A lid is needed for the middle of a four-jaw gripper, to keep chips out of the wedge room to IP40. Measure from the body's flat top and the centre axis. Four jaws run on the diagonals. Their inner ends pass 0.2 below the top, and with the jaws open the slots in them reach radius 16.9. Further out each jaw steps up to 1.3; closed, that step stands at radius 17.3. Fingers then sweep over the centre at height 1.3. The body has two M3 threads on the x axis, 13.5 either side of centre, with their mouths countersunk to 4.2. The lid carries no load beyond handling. Plan for 400 a year.

The jaws leave very little choice here. The lid must cover radius 16.9 and stay inside 17.3, so it is a plain disc of 34 mm diameter. Under the fingers there is 1.3 of height; 1 mm sheet leaves 0.3.

It is laser-cut from stainless 304, which needs no tool at this volume, then countersunk in a jig, tumbled and passivated. Tumbling takes off the burrs that could catch on a jaw.

Screw heads must not stand up into the fingers' path. An M3 countersunk head 6 mm wide is deeper than the sheet, so the hole is opened to 4.6 below its 90° countersink. The head's cone reaches through into the countersunk mouth of the thread and ends flush with the lid.

CAD program (build123d, mm):

```python
"""Top cover."""

from build123d import *

COVER_D = 34
COVER_T = 1
COVER_SCREW_R = 13.5
COVER_SINK_D = 6
COVER_HOLE_D = 4.6
LOW = (Align.CENTER, Align.CENTER, Align.MIN)

with BuildPart() as cover:
    Cylinder(COVER_D / 2, COVER_T, align=LOW)
    with Locations((COVER_SCREW_R, 0, COVER_T), (-COVER_SCREW_R, 0, COVER_T)):
        CounterSinkHole(COVER_HOLE_D / 2, COVER_SINK_D / 2, counter_sink_angle=90)

result = cover.part
```
